A travelling mast guides a lifting fork that carries 6 kg, 239 mm in front of the lift screw: 14 N m. Heights are from the mast's foot, depths from the screw's axis. Two size 15 rails, 1,420 mm long, start at 25 mm; they stand 84 mm apart on a plane 4 mm behind the axis, with M4 screws every 60 mm. The screw's two blocks, 64 mm wide, sit 32 mm behind the axis and fill 0 to 24 and 1,445 to 1,459 mm, each with two M6 screws 50 mm apart. A carriage 122 mm wide runs up to 34 mm in front of the axis, and its arms leave forward. A motor stands 70 mm to one side, and rollers 46 mm behind; two M5 screws 30 mm apart hold the rollers' bracket to the mast's back at 1,263 mm. Seen from the front, the left side carries two M8x1 limit sensors at 26 and 1,434 mm, 29 mm in front of the axis; a cable chain's anchor on two M4 screws at 700 and 720 mm, 29 mm behind it; and five cable clips on M4 screws every 300 mm from 125 mm, 17 mm in front of it. On the right, a grease gun reaches the parked screw nut through a 12 mm hole at 1,317 mm, 25 mm behind the axis, and three spare M4 holes near the top are closed by screws. A base and a head are screwed to the ends. The mast works in a cleanroom, and 40 are needed each year.

Rails and screw must stay parallel over 1.4 m, so one piece carries them all. At 40 a year, an own extrusion in 6063 gives a deep channel with hollow cells behind the rail seats, which a plate weldment would reach only with straightening.

The section is 135 mm wide and 82 mm deep, which leaves 2.5 mm to the motor and 4 mm to the rollers. Inside, the carriage has 1.5 mm a side. The front stays open for the arms.

With about 1.24 million mm⁴, 14 N m bends a free-standing 1,200 mm by 14,100 x 1,200²/(2 x 69,500 x 1.24 million) = 0.12 mm.

An extruded face is not true enough for rails. Their seats and shoulders and the blocks' seat are milled in one set-up, to 0.02 mm, and the foot is milled square. The 1,460 mm length just covers both blocks. Four M6 threads in the foot and two in the top take the end pieces.

The part in build123d (millimetres):

```python
"""Mast, drawn from its foot about the screw's axis; y points to the front, so its right side, seen from there, lies at -x.

Places taken from the rack count heights from the floor, with the foot at MAST_Z, and depths backward from the rack's middle,
with the axis at MAST_Y. CARRIAGE_LOW, CARRIAGE_HIGH and Z_NUT count from the fork's top face.
"""

from build123d import *

PITCH = {3: 0.5, 4: 0.7, 5: 0.8, 6: 1, 8: 1.25, 12: 1.75, 16: 2}
AXIS_UP, CHANNEL_W, CHANNEL_FLOOR = 32, 66, 10
NUT_FLATS = 41
NUT_FLANGE_T = 10
NIPPLE_S = 9
NIPPLE_OUT = (NUT_FLATS + NIPPLE_S) / 2
BLOCK_W = 64
BLOCK_L = 24
TAIL_L = 14
BLOCK_SCREWS = 25
BLOCK_SEAT_W, BLOCK_SEAT_H, SHOULDER_H = BLOCK_W + 0.06, 4, 3  # milled with the rail seats, they line up blocks and rails
RAIL_PITCH = 60
SENSOR_D = 8
RAIL_15 = dict(w=15, h=15, waist=11, screw=4, hole=4.5, head=7.5, sink=5.3, top=28, gap=4.3, block_w=34, block_l=61.4, steel_l=39.4, holes=(26, 26), deep=5)
MAST_Y = 191
MAST_W = 135
MAST_FRONT = 40
MAST_Z = 325
MAST_L = 1460
MAST_BACK = -AXIS_UP - CHANNEL_FLOOR
MAST_SEAT, MAST_SEAT_T, MAST_WALL, MAST_LIP = -4, 10, 5, 59.5  # a driver passes the lips to the rail blocks' outer screws
MAST_PORTS = [(s * 57, MAST_SEAT - MAST_SEAT_T / 2) for s in (-1, 1)] + [(s * 12, MAST_BACK + CHANNEL_FLOOR / 2) for s in (-1, 1)]
Z_RAIL_X = 42
Z_RAIL_HOLES = 24
Z_RAIL_MID = 1060
Z_SHOULDER, Z_THREAD = MAST_Z + BLOCK_L, 1421
MAST_CLIP_Y = 174
MAST_CLIPS = range(450, 1700, 300)
GREASE_D, GREASE_WAY_L, MAST_BLANKS = 12, 36, [(179, 1772), (183, 1735), (222, 1778)]  # on the mast's right side
FORK_Z, FORK_LOW, FORK_HIGH = 1605, 395, 1618  # the fork's top face: parked, and on its buffers
CARRIAGE_Y = MAST_SEAT + RAIL_15["top"]
CARRIAGE_T = 10
CARRIAGE_LOW = -50
CARRIAGE_HIGH = 147
Z_NUT = 42
GREASE_AT = (MAST_Y + NIPPLE_OUT, FORK_Z + Z_NUT - NUT_FLANGE_T / 2)  # the parked fork's nipple stands behind this port
Z_TRIP = 6  # before each buffer; the lower sensor trips 9 under the fork's lowest working place
Z_LIMITS = (FORK_LOW + Z_TRIP + CARRIAGE_LOW, FORK_HIGH - Z_TRIP + CARRIAGE_HIGH)
FOLLOWER_Z = 1580
FOLLOWER_T = 16
FOLLOWER_SCREWS = (-15, 15)
Z_CHAIN_FIXED = 1050
Z_ANCHOR_HOLES = [(220, Z_CHAIN_FIXED - dz) for dz in (5, 25)]
X, Y, Z = Vector(1, 0, 0), Vector(0, 1, 0), Vector(0, 0, 1)
LOW = (Align.CENTER, Align.CENTER, Align.MIN)
CUT = Mode.SUBTRACT


def facing(at, normal, along=None):
    return Location(Plane(at, x_dir=along, z_dir=normal))


def row(count, pitch, middle=0):
    return [middle + (k - (count - 1) / 2) * pitch for k in range(count)]


def boss(points, way, d, length, mode=Mode.ADD):
    with Locations(*[facing(p, way) for p in points]):
        Cylinder(d / 2, length, align=LOW, mode=mode)


def drill(points, way, d, depth):
    boss(points, way, d, depth, CUT)


def tap(points, way, m, depth):
    """A blind thread, with three pitches of tapping hole under it."""
    drill(points, way, m, depth)
    drill(points, way, m - PITCH[m], depth + 3 * PITCH[m])


def windows(points, w, h, r=2, mode=CUT):
    with Locations(*points):
        RectangleRounded(w, h, r, mode=mode)


def both_sides(half):
    return [*half, *[(-x, y) for x, y in half[::-1]]]


def channel_half(rail_seat, rail_edge, outside, stock):
    """From a rail's shoulder down to the blocks' seat; stock is left on the faces that are milled."""
    edge, wall, seat, step = rail_edge - stock, CHANNEL_W / 2, BLOCK_SEAT_W / 2 - stock, BLOCK_SEAT_H - AXIS_UP
    return [(outside, rail_seat + SHOULDER_H), (edge, rail_seat + SHOULDER_H), (edge, rail_seat + stock), (wall, rail_seat + stock), (wall, step), (seat, step), (seat, stock - AXIS_UP)]


Z_RAIL_EDGE = Z_RAIL_X + RAIL_15["w"] / 2


def mast_section(stock=0):
    """A channel with a hollow cell behind each rail seat, and lips that narrow the front."""
    side, lip = MAST_W / 2, MAST_FRONT - 3.5
    half = [(side, MAST_BACK), (side, MAST_FRONT), (MAST_LIP, MAST_FRONT), (MAST_LIP, lip), (side - MAST_WALL, lip),
            *channel_half(MAST_SEAT, Z_RAIL_EDGE, side - MAST_WALL, stock)]
    cell_x, cell_y = (CHANNEL_W / 2 + MAST_WALL, side - MAST_WALL), (MAST_BACK + MAST_WALL, MAST_SEAT - MAST_SEAT_T)
    with BuildSketch() as section:
        Polygon(*both_sides(half), align=None)
        fillet(section.vertices().filter_by(lambda v: abs(abs(v.X) - side) < 0.01), 3)
        windows([(s * sum(cell_x) / 2, sum(cell_y) / 2) for s in (-1, 1)], cell_x[1] - cell_x[0], cell_y[1] - cell_y[0], 1)
    return section.sketch


Z_BLOCK_SCREWS = [Z_SHOULDER - BLOCK_L / 2, Z_SHOULDER + Z_THREAD + TAIL_L / 2]
LIMIT_Y = CARRIAGE_Y + CARRIAGE_T / 2

with BuildPart() as mast:
    extrude(mast_section(), amount=MAST_L)
    drill([(s * Z_RAIL_X, MAST_SEAT, z - MAST_Z) for s in (-1, 1) for z in row(Z_RAIL_HOLES, RAIL_PITCH, Z_RAIL_MID)], -Y, 4, MAST_SEAT_T)
    drill([(s * BLOCK_SCREWS, -AXIS_UP, z - MAST_Z) for s in (-1, 1) for z in Z_BLOCK_SCREWS], -Y, 6, CHANNEL_FLOOR)
    drill([(x, -AXIS_UP, FOLLOWER_Z + FOLLOWER_T / 2 - MAST_Z) for x in FOLLOWER_SCREWS], -Y, 5, CHANNEL_FLOOR)
    drill([(MAST_W / 2, LIMIT_Y, z - MAST_Z) for z in Z_LIMITS], -X, SENSOR_D, MAST_WALL)
    drill([(MAST_W / 2, MAST_Y - y, z - MAST_Z) for y, z in Z_ANCHOR_HOLES + [(MAST_CLIP_Y, z) for z in MAST_CLIPS]], -X, 4, MAST_WALL)
    drill([(-MAST_W / 2, MAST_Y - y, z - MAST_Z) for y, z in MAST_BLANKS], X, 4, MAST_WALL)
    drill([(-MAST_W / 2, MAST_Y - GREASE_AT[0], GREASE_AT[1] - MAST_Z)], X, GREASE_D, GREASE_WAY_L)  # the grease gun's way to the nut's nipple
    tap([(x, y, 0) for x, y in MAST_PORTS], Z, 6, 14)
    tap([(x, y, MAST_L) for x, y in MAST_PORTS[:2]], -Z, 6, 14)

result = mast.part
```
